A 13 kg battery tray slides on a case floor between two guides, left and right. Datum: case middle, half the tray's length at home, case underside; x outwards, y back, z up, mm.
- Floor top z 1.2, with 4 mm pegs at (127.3, ±120).
- Tray side x 114.8. Its lid covers y ±169.7, top z 73.6, with a skirt at x 116 to 117.2 down to z 57.4.
- A tooth under the skirt, tip z 53.8, steep front face y 69.3, must stop the tray 200 forward. A lift of about 3 frees it there; at home it may lift 1 at most.
- A frame's rear face lies at y −151; the tray's M4 screw comes through it at (128.5, z 62).
- Cover inside z 84.8.
- The drawn tray pushes up with 15 N a side. A careless sideways pull presses its tail against one guide with 700 N.
- 2,000 a year.

The two sides are mirror images, so I make the piece symmetrical about its half length: turned round, it fits the other side. It is a Z of 1.2 mm DC01, turret punched, folded and spot welded through its foot, with a flange at each end for frame and M4 clinch nut.

Two embossed ribs, 3.6 mm high, bring the guide to 0.4 mm from the tray's side and leave the skirt free above them. The upper lip reaches 17 mm inwards at z 77, which is 3.4 mm over the lid. That keeps the drawn tray from tipping and still allows the lift. A 2.6 mm bump under the lip's middle cuts the play to 0.8 mm at home; drawn 200 mm, the lid has left it behind.

The catch is lanced out of the web and reaches 3.2 mm in, across the tooth's path but 1 mm below the skirt. Both ends have one; the front one works.

CAD program (CadQuery, mm):

```python
"""Tray guide. The same piece left and right. Two ribs lead the tray in, centre it and take its side load; the lip keeps it from tipping,
and a bump under the lip holds it down at home. The flange that stands in front takes the tray's screw.
Drawn as the right guide: x = 0 is the inner face of its wall, 118.8 from the case middle;
y = 0 is half the tray's length at home, 190.7 behind the front panel's face, from which FRAME_Y, TRAY_Y and CATCH_Y count; z = 0 is the case's underside."""

import cadquery as cq

T = 1.2
BEND = 2 * T
CLINCH = {3: (4.2, 6.3, 1.5), 4: (5.4, 7.9, 2), 5: (6.4, 8.7, 2)}  # hole, body, height
FRAME_Y = 38.5
FLANGE = 13
PEG_D = 4
PEG_IN = 8.5
PEG_Y = 120
BATTERY = (94, 151, 65)
CHANNEL, PLAY, LINER_T = 18, 0.8, 0.5  # batteries vary by 1
ROW = BATTERY[0] + 2 * PLAY  # each row of batteries has a wiring channel on its left
PAD = (20, 100, 6)
PAD_SQUEEZE = 2
TRAY_X, TRAY_L = CHANNEL + ROW + T, 2 * BATTERY[1] + 3 * PLAY
TRAY_Y = FRAME_Y + TRAY_L / 2
BATTERY_Z = 2 * T + LINER_T + BATTERY[2] / 2
LID_Z = BATTERY_Z + BATTERY[2] / 2 + PAD[2] - PAD_SQUEEZE + LINER_T
SKIRT_Z = LID_Z - 15
TRAY_SCREW_X = 128.5
TRAY_SCREW_Z = 62
GUIDE_GAP = 4
GUIDE_PLAY = 0.4
GUIDE_LIP = 17
GUIDE_FLANGE = 17
GUIDE_X = TRAY_X + GUIDE_GAP
RIB_L, RIB_W, RIB_Z, BUMP_D, BUMP_IN = 272, 4, (17, 42), 3, 9.5
CATCH_Y = 60
CATCH_L = 12
CATCH_UP = 2.6
CATCH_Z, CATCH_REACH, LIP_Z = SKIRT_Z - 1, GUIDE_GAP - 2 * GUIDE_PLAY, LID_Z + T + CATCH_UP + 2 * GUIDE_PLAY


def emboss(body, plane, length, width, high):
    """Raises a flat top of that size out of the face of the sheet that lies in the plane."""
    base = cq.Workplane(plane)
    if length > width:
        base = base.slot2D(length + 2 * high, width + 2 * high)
    else:
        base = base.circle(width / 2 + high)
    raised = base.extrude(high, taper=45)
    return body.union(raised).cut(raised.translate(plane.zDir * -T))


top, end, catch = LIP_Z + T, TRAY_L / 2 - T, TRAY_Y - CATCH_Y

# bottom flange, wall and lip
guide = (
    cq.Workplane("XZ")
    .moveTo(T + FLANGE, T)
    .lineTo(BEND, T)
    .tangentArcPoint((0, T + BEND), relative=False)
    .lineTo(0, LIP_Z - T)
    .tangentArcPoint((-T, LIP_Z), relative=False)
    .lineTo(-GUIDE_LIP, LIP_Z)
    .lineTo(-GUIDE_LIP, top)
    .lineTo(T - BEND, top)
    .tangentArcPoint((T, top - BEND), relative=False)
    .lineTo(T, T + BEND)
    .tangentArcPoint((BEND, 2 * T), relative=False)
    .lineTo(T + FLANGE, 2 * T)
    .close()
    .extrude(-(end - BEND))
)

# wall and front flange
front = (
    cq.Workplane("XY", origin=(0, 0, T + BEND))
    .moveTo(0, 0)
    .lineTo(0, end - BEND)
    .tangentArcPoint((BEND, end), relative=False)
    .lineTo(GUIDE_FLANGE, end)
    .lineTo(GUIDE_FLANGE, end - T)
    .lineTo(BEND, end - T)
    .tangentArcPoint((T, end - BEND), relative=False)
    .lineTo(T, 0)
    .close()
    .extrude(top - T - 2 * BEND)
)
guide = guide.union(front)

screw_hole = (
    cq.Workplane("XZ", origin=(TRAY_SCREW_X - GUIDE_X, end, TRAY_SCREW_Z))
    .circle(CLINCH[4][0] / 2)
    .extrude(2 * T, both=True)
)
peg_slot = cq.Workplane("XY", origin=(PEG_IN, PEG_Y, T)).slot2D(PEG_D + 2, PEG_D + 0.3, 90).extrude(T)
window = cq.Workplane("XY", origin=(0, catch, CATCH_Z)).box(T, CATCH_L, CATCH_REACH, centered=False)
guide = guide.cut(screw_hole).cut(peg_slot).cut(window)

# lanced catch for the lid's tooth
guide = guide.union(
    cq.Workplane("XY", origin=(-CATCH_REACH, catch, CATCH_Z - T)).box(CATCH_REACH, CATCH_L, T, centered=False)
)
guide = guide.mirror("XZ", union=True)

for z in RIB_Z:
    guide = emboss(guide, cq.Plane((0, 0, z), (0, 1, 0), (-1, 0, 0)), RIB_L, RIB_W, GUIDE_GAP - GUIDE_PLAY)
guide = emboss(guide, cq.Plane((-BUMP_IN, 0, LIP_Z), (1, 0, 0), (0, 0, -1)), BUMP_D, BUMP_D, CATCH_UP)

result = guide
```
